- Job: the non-turning CF63 end of a flexible ultra-high vacuum tube.
- Datum: the front sealing face; depths run back from it.
- Port side, by ISO 3669: outside 114 mm, thickness 17.5 mm, eight 8.4 mm holes on 92.2 mm, recess wall 82.5 mm. Knife tip on 77.2 mm at 0.65 mm deep, outer flank falling 20 degrees to 1.61 mm at the wall.
- Gasket: copper, 82.35 x 63.7 x 2 mm. Test helium must reach its rim with the joint bolted.
- Tube side: a spigot 60.45 mm outside and 57.3 mm inside, its end 5 mm deep. Its shoulder is 9.5 mm deep, and the tube behind is 63.5 mm, up to 0.25 mm oversize.
- The tube joint must be leak-tight, worked from the front, with no gas trapped.
- Loads: 85 kN clamping, 320 N axial pull.
- Bakes at 300 °C.
- 600 a year; the lathes take no form tools.

The sealing edge and the tube joint share one piece, so the joint must keep its heat away from the edge. I turn the flange from 316L hollow bar, with face, recess and knife edge in one chucking, and TIG weld the tube from the front.

A 60.5 mm pilot bore, 4.5 mm long, centres the spigot. Its back face, 9.5 mm deep, squares the shoulder. The spigot ends flush with a step 5 mm deep, which a 64 mm mouth opens to the torch. The back is also bored to 64 mm, so oversize tube still enters.

With no form tool, the flank cannot be cut into the corner at the wall, so it ends in a relief 0.9 mm wide at the full 1.61 mm depth. The bolted gasket reaches 1 mm into the recess; the floor, at 2 mm, stays clear.

Two milled grooves, 1.6 mm wide and 1 mm deep, lead helium to the gasket.

CAD program (CadQuery, mm):

```python
"""Fixed flange."""

from math import radians, tan
import cadquery as cq

EDGE, HOLE_EDGE, WALL_EDGE = 0.3, 0.2, 0.1  # broken edges
CORNER_R = 0.2  # turned inside corners
FLANGE_D, FLANGE_T = 114, 17.5
BOLTS, BOLT_CIRCLE, BOLT_HOLE = 8, 92.2, 8.4
BOLT_START = 180 / BOLTS  # the leak-test grooves lie midway between two holes
RECESS_D, FLOOR_DEPTH = 82.5, 2
KNIFE_D, KNIFE_DEPTH = 77.2, 0.65
KNIFE_FLANK, KNIFE_BACK = 20, 20  # degrees: outer flank off the face, inner flank off the axis
RELIEF_W = 0.9  # the fixed flange's flank runs out in a tool relief at the wall, as deep as the standard's root
LEAK_W, LEAK_DEPTH = 1.6, 1
LEAK_END = RECESS_D / 2 - 0.1  # the grooves break through the recess wall and stop short of the knife edge
MARK_R, MARK_DEPTH = 1, 0.4  # the groove round the fixed flange's rim
SEAT_DEPTH = 9.5  # from the front face to the face that the tube's shoulder meets
CUFF_D = 63.5
MOUTH_D, MOUTH_DEPTH = 64, 5
PILOT_D = 60.5
CLEAR_D = CUFF_D + 0.5  # in the fixed flange's back: passes tube that is 0.25 oversize


def on_flank(d):
    """(r, z) on the knife edge's outer flank. The flange face is z = 0."""
    return d / 2, -KNIFE_DEPTH - (d - KNIFE_D) / 2 * tan(radians(KNIFE_FLANK))


def knife_edge(outer_d):
    """(r, z) from the foot of the outer flank, over the tip, to the floor."""
    foot = (FLOOR_DEPTH - KNIFE_DEPTH) * tan(radians(KNIFE_BACK))
    return [on_flank(outer_d), on_flank(KNIFE_D), (KNIFE_D / 2 - foot, -FLOOR_DEPTH)]


WELD_BORE = [(MOUTH_D / 2, -FLOOR_DEPTH), (MOUTH_D / 2, -MOUTH_DEPTH), (PILOT_D / 2, -MOUTH_DEPTH), (PILOT_D / 2, -SEAT_DEPTH)]


def corner(place):
    return cq.selectors.NearestToPointSelector((*place, 0))


def bolt_face(disc):
    """Adds the bolt holes and the two leak-test grooves to a turned disc."""
    flange = disc
    for face, z in ((">Z", 0), ("<Z", -FLANGE_T)):
        flange = (
            flange.faces(face)
            .workplane(origin=(0, 0, z))
            .polarArray(BOLT_CIRCLE / 2, BOLT_START, 360, BOLTS)
            .cskHole(BOLT_HOLE, BOLT_HOLE + 2 * HOLE_EDGE, 90)
        )
    return (
        flange.faces(">Z")
        .workplane(origin=(0, 0, 0))
        .polarArray((LEAK_END + FLANGE_D / 2) / 2, 90, 360, 2)
        .rect(FLANGE_D / 2 - LEAK_END, LEAK_W)
        .cutBlind(-LEAK_DEPTH)
    )


rim = [(FLANGE_D / 2, -FLANGE_T), (FLANGE_D / 2, 0)]
brim, floor, back = (RECESS_D / 2, 0), (CLEAR_D / 2, -SEAT_DEPTH), (CLEAR_D / 2, -FLANGE_T)
mouth, step, _, pilot = WELD_BORE
wall_r, root_z = on_flank(RECESS_D)
relief = [(wall_r, root_z), (wall_r - RELIEF_W, root_z)]

section = cq.Sketch().polygon(
    [*rim, brim, *relief, *knife_edge(RECESS_D - 2 * RELIEF_W), *WELD_BORE, floor, back, rim[0]]
)
for place in (*rim, mouth, pilot, back):
    section = section.vertices(corner(place)).chamfer(EDGE).reset()
section = section.vertices(corner(brim)).chamfer(WALL_EDGE).reset()
for place in (step, floor):
    section = section.vertices(corner(place)).fillet(CORNER_R).reset()
section = (
    section.push([(FLANGE_D / 2 + MARK_R - MARK_DEPTH, -FLANGE_T / 2)])
    .circle(MARK_R, mode="s")
    .reset()
)

disc = cq.Workplane("XZ").placeSketch(section).revolve(360, (0, 0, 0), (0, 1, 0))

result = bolt_face(disc)
```
